We need the lower front wall for one bay of a wet bench, 24 a year. Bays repeat every 1,660 mm. Measure along the wall from the bay's left end and up from the floor.

The wall covers 80 to 1,250 mm, where an upper wall of 15 mm polypropylene is joined flush on top. Steel posts 50 mm wide stand behind both ends, with M6 threads at 25 and 1,635 along, 300 and 900 up. Four lift-out doors, 408 wide, 715 high and 8 thick, must lie flush with the front. Their centres are at 215, 625, 1,035 and 1,445 and their lower edges at 250. Their latches hook behind a 7 mm ledge. An eye screw M6 for a stop cord sits at 1,590 along, 1,162 up. Expect acid drips, and up to 13 K of warming relative to the frame.

Polypropylene resists the drips and welds to the upper wall, so I use the same 15 mm sheet and rout it.

All four doors share one rebate 8 mm deep, which brings them flush and leaves the 7 mm ledge. Behind each is an opening of 318 by 675 mm. The outermost openings begin 56 mm from the bay's ends, just clear of the posts.

The sheet grows about 0.23 mm/K more than the steel, 3 mm over 13 K. So it is 1,657 mm long in its 1,660 bay, and the four screw holes are 9 mm for M6. They lie in the rebate, sunk 18 mm wide and 3.5 deep, so the doors hide the heads and the wall can slide under them.

The cord's eye gets a tapped hole through the full thickness.

The model, in CadQuery:

```python
"""Door wall."""

import cadquery as cq

BAY = 1660
WALL = 15
SKIRT = 80  # the walls begin this high, over the black base frame
ROUT_R = 6  # inside corners of routed panels
SIDE_SEAM = 1250
DOOR_PITCH, DOOR_GAP, DOOR_T, DOOR_Z, DOOR_H, DOOR_LAP = 410, 2, 8, 250, 715, 20
DOOR_Y = [BAY / 2 + (k - 1.5) * DOOR_PITCH for k in range(4)]
DOOR_STILE = 45
DOOR_PLAY = 0.5
GROWTH_HOLE = 9
PANEL_GAP = 3
PANEL = (PANEL_GAP / 2, BAY - PANEL_GAP / 2)  # the ends of every long panel in its bay; the gaps are pointed with soft sealant
WALL_SCREW_SINK = (18, 3.5)  # behind the doors; the wall slides under the heads
CORD_Z = 1162
CORD_EYE_Y = BAY - 70
TUBE = 50
POST_Y = (TUBE / 2, BAY - TUBE / 2)
PANEL_SCREW_Z = (300, 900, 1400, 1600, 2200)


def door_wall(x0, x1, y0, y1, t, centres, width, z0, height, door_t, stile):
    """A wall with a rebate for a row of flush doors, and an opening behind each."""
    wall = cq.Workplane("XY", origin=(x0, y0, 0)).box(x1 - x0, y1 - y0, t, centered=False)
    openings = (
        cq.Workplane("XY")
        .pushPoints([(y, z0 + height / 2) for y in centres])
        .rect(width - 2 * stile, height - 2 * DOOR_LAP)
        .extrude(t)
        .edges("|Z")
        .fillet(ROUT_R)
    )
    rebate = (
        cq.Workplane("XY", origin=(centres[0] - width / 2 - 1, z0, t - door_t))
        .box(centres[-1] - centres[0] + width + 2, height + DOOR_PLAY, door_t, centered=False)
        .edges("|Z")
        .fillet(ROUT_R)
    )
    return wall.cut(openings).cut(rebate)


screws = [(y, z) for y in POST_Y for z in PANEL_SCREW_Z[:2]]

result = (
    door_wall(*PANEL, SKIRT, SIDE_SEAM, WALL, DOOR_Y, DOOR_PITCH - DOOR_GAP, DOOR_Z, DOOR_H, DOOR_T, DOOR_STILE)
    .copyWorkplane(cq.Workplane("XY", origin=(0, 0, WALL - DOOR_T)))
    .pushPoints(screws)
    .cboreHole(GROWTH_HOLE, *WALL_SCREW_SINK)
    .copyWorkplane(cq.Workplane("XY", origin=(0, 0, WALL)))
    .pushPoints([(CORD_EYE_Y, CORD_Z)])
    .hole(6)
)
```
